Petrol for a pump robot is poured in at the hood's right shoulder, but the tank stands lower and further inboard. One pipe per robot, 60 a year, joins the two.

- Tank lid: 3 mm steel, underside at height 889 mm, with a round hole for the pipe. The pipe enters upright.
- The mouth's centre is 102 mm further outboard than the pipe's foot and at height 1,074 mm, at the same place lengthwise.
- At the mouth the axis rises outward at 30° above the horizontal, square to the shoulder.
- The plug-in cap fits a 46 mm bore. A grommet with a 49 mm bore seals round the pipe's outside.
- Petrol must run down without a trap. The tank's only vent is in the cap, and a little air must stay above the fuel.
- Heat and vibration from the engine nearby.

An upright foot and a mouth 30° above the horizontal need one 60° bend. I make it in one piece of 50 × 2 mm S235 tube, bent over a mandrel, so there is no seam along the way. It is welded to the lid and powder coated.

The 2 mm wall gives the cap its 46 mm bore, and the 50 mm outside stretches the 49 mm grommet slightly.

The bend radius is 100 mm, twice the diameter, which keeps the tube round. It uses 58 mm of each leg. About 60 mm of straight tube is left at the mouth for cap and grommet, and 79 mm at the foot. The pipe falls all the way.

The foot reaches 10 mm below the lid. When petrol covers its end, about 1 L of air is caught above it. With a plain foot, this air is cut off from the vent and gives no room for expansion: 10 °C of warming swells 38 L of petrol by about 0.4 L, which is all that the neck holds, and any more pushes petrol against the cap and its vent, near a hot engine. So the neck has a 3 mm hole through its wall, centred 3 mm below the lid's underside. Through it the air reaches the vent, and the petrol can swell into its room. Up to the hole's lower edge that is 5.5 mm of height, or about 0.55 L. With the neck's 0.4 L, petrol that is stopped when it rises in the neck can warm by about 20 °C on level ground before it reaches the cap. The hole lets air out only slowly, so petrol still rises in the neck when it is time to stop filling.

The part in CadQuery (millimetres):

```python
"""Filler neck. The origin is where its two straights cross, 1,015 mm above the ground; z points up and -x outboard."""

import math
import cadquery as cq

SKIN = 2  # hood, covers and tanks
HEAVY = 3  # tub, side plates and stands
TUB_Z = 490
FLOOR_Z = TUB_Z + HEAVY
SIDE_X = 468
CREASE_Z = 983
SHOULDER_ANGLE = 60
FUEL_TANK = (730, 138, 396)
FILLER = (170, 102)
NECK_D = 50
NECK_BEND = 100
AIR_HOLE = (3, 3)  # across, and below the lid's underside; it joins the air under the lid to the vent in the cap


def turn(degrees):
    return math.cos(math.radians(degrees)), math.sin(math.radians(degrees))


def other(point):
    """The same point on the right-hand side."""
    return cq.Vector(-point.x, point.y, point.z)


SHOULDER = cq.Plane(
    origin=(SIDE_X, 0, CREASE_Z),
    xDir=(0, 1, 0),
    normal=(turn(SHOULDER_ANGLE)[1], 0, turn(SHOULDER_ANGLE)[0]),
)
NECK_MOUTH = other(SHOULDER.toWorldCoords((*FILLER, 6)))
NECK_REACH = 118  # from the mouth to where the two straights cross
NECK_KNEE = NECK_MOUTH - other(SHOULDER.zDir) * NECK_REACH
FUEL_LID_Z = FLOOR_Z + FUEL_TANK[2]
NECK_FOOT = NECK_KNEE.z - FUEL_LID_Z + 10

mouth = NECK_MOUTH - NECK_KNEE
setback = NECK_BEND * math.tan(math.radians(SHOULDER_ANGLE / 2))  # from the crossing to each end of the bend
bend_end = mouth.normalized() * setback

path = (
    cq.Workplane("XZ")
    .moveTo(0, -NECK_FOOT)
    .lineTo(0, -setback)
    .tangentArcPoint((bend_end.x, bend_end.z), relative=False)
    .lineTo(mouth.x, mouth.z)
)
neck = (
    cq.Workplane("XY", origin=(0, 0, -NECK_FOOT))
    .circle(NECK_D / 2)
    .circle(NECK_D / 2 - SKIN)
    .sweep(path)
)
air_hole = (
    cq.Workplane("XZ", origin=(0, NECK_D / 2, FUEL_LID_Z - NECK_KNEE.z - AIR_HOLE[1]))
    .circle(AIR_HOLE[0] / 2)
    .extrude(2 * SKIN, both=True)
)
neck = neck.cut(air_hole)  # through the rear wall only

result = neck
```
